This is the visible front of a microwave furnace's door. Datum is the door's viewing centre: x toward the hinge, y up, depth forward from the front frame's face.

Behind it lies a steel pan whose front is at depth 21, with clearance holes for M3 screws from behind at x ±156, y ±111.6. A perforated screen, 194 x 86 about the datum, must be visible, also at a slant, through glass fixed behind the skin. The handle's two legs, 9.5 rod, pass through at x -193.6, y ±72. A latch tongue, 6 wide and 12 high, passes through at x -211.5 and rises 5.5 from y 0; its knob seats at depth 27.5. The skin covers the door's edges to within 3 of the frame. Room is x -224 (control panel) to 213 (cabinet side), y -145 to 136. No screw may show. 200 a year.

The skin is a shallow tray in 0.76 stainless 304, 435 x 277.5, laser cut and bent on a brake. It leaves 2 to the control panel and ends flush with the cabinet's side.

Its face stands at depth 27, just behind the knob's seat. The four flanges are 25 deep, so they end 2 short of the frame and hide the door's edges. They also stiffen the thin face. The fixing points at x ±156 get no holes: threaded posts are welded inside there, and the screws come from the pan.

The window is 240 x 110, which is 23 and 12 more than the screen on each side, for the slanted view. Its corners are rounded 8. Handle holes of 10 clear the rod by about 0.24 all round. The latch slot is 7.5 x 19.5: the tongue's 12 plus its 5.5 of travel, with 1 spare at each end.

The model, in CadQuery:

```python
"""Door skin. The origin is on the door's viewing centre in the outer face, at depth 27; x and y are the brief's, and z points inward, against its depth.
TUBE_X and TUBE_Z are that centre's place in the cabinet."""

import math

import cadquery as cq

PAIR = (-1, 1)
T_SKIN = 0.76
WIDTH = 520
TUBE_X, TUBE_Z = 47, 187
CAVITY_W = 360
FRONT_T = 25
FRONT_Z0 = 44
FRONT_Z1 = 321.5
DOOR_X0 = -175
SEAL_LAP = 9
SEAL_L = CAVITY_W + 2 * SEAL_LAP
CHOKE_PITCH = 24
CHOKE_SLOTS = (14, 7)
CHOKE_SPAN = [(count - 1) * CHOKE_PITCH for count in CHOKE_SLOTS]  # the second is the distance between the handle's legs
CHANNEL_SCREW = 4.6
VIEW_W = 240
VIEW_H = 110
VIEW_R = 8
HANDLE_X = TUBE_X - SEAL_L / 2 - CHANNEL_SCREW
HANDLE_PITCH = CHOKE_SPAN[1]
HANDLE_HOLE = 10
LATCH_X = -164.5
LATCH_T = 6
LATCH_LIFT = 5.5
TONGUE_W = 12
X, Y, Z = cq.Vector(1, 0, 0), cq.Vector(0, 1, 0), cq.Vector(0, 0, 1)


def pad(w, h, r, length, x=0, y=0):
    """A rounded rectangle about (x, y), extruded from z = 0."""
    return cq.Workplane("XY").center(x, y).rect(w, h).extrude(length).edges("|Z").fillet(r)


def flange(start, end, inward, up, height, t):
    """A square bend of inside radius t and its leg. start and end lie on the outside corner; the sheet runs inward from there and the leg up."""
    start, end = cq.Vector(start), cq.Vector(end)
    plane = cq.Plane(origin=(start + end) * 0.5, xDir=inward, normal=inward.cross(up))
    outer = 2 * t - 2 * t * math.sqrt(0.5)
    inner = 2 * t - t * math.sqrt(0.5)
    return (
        cq.Workplane(plane)
        .moveTo(2 * t, 0)
        .threePointArc((outer, outer), (0, 2 * t))
        .lineTo(0, height)
        .lineTo(t, height)
        .lineTo(t, 2 * t)
        .threePointArc((inner, inner), (2 * t, t))
        .close()
        .extrude((end - start).Length / 2, both=True)
    )


def tray(x0, x1, y0, y1, t, west=0, east=0, south=0, north=0, relief=0.3):
    """A sheet on z = 0 with flanges of these outside heights, each ending a relief short of the corner."""
    a, b, c, d = x0 + 2 * t * bool(west), x1 - 2 * t * bool(east), y0 + 2 * t * bool(south), y1 - 2 * t * bool(north)
    body = cq.Workplane("XY").box(b - a, d - c, t, centered=False).translate((a, c, 0))
    a, b, c, d = a + relief * bool(west), b - relief * bool(east), c + relief * bool(south), d - relief * bool(north)
    for height, start, end, inward in (
        (west, (x0, c), (x0, d), X),
        (east, (x1, c), (x1, d), -X),
        (south, (a, y0), (b, y0), Y),
        (north, (a, y1), (b, y1), -Y),
    ):
        if height:
            body = body.union(flange(start, end, inward, Z, height, t))
    return body


def handle_legs():
    return [(HANDLE_X - TUBE_X, s * HANDLE_PITCH / 2) for s in PAIR]


skin = tray(DOOR_X0 - TUBE_X, WIDTH / 2 - TUBE_X, FRONT_Z0 - TUBE_Z, FRONT_Z1 - TUBE_Z, T_SKIN, *[FRONT_T] * 4)
skin = skin.cut(pad(VIEW_W, VIEW_H, VIEW_R, T_SKIN))
skin = skin.cut(cq.Workplane("XY").pushPoints(handle_legs()).circle(HANDLE_HOLE / 2).extrude(T_SKIN))
skin = skin.cut(pad(LATCH_T + 1.5, TONGUE_W + LATCH_LIFT + 2, 1, T_SKIN, LATCH_X - TUBE_X, LATCH_LIFT / 2))

result = skin
```
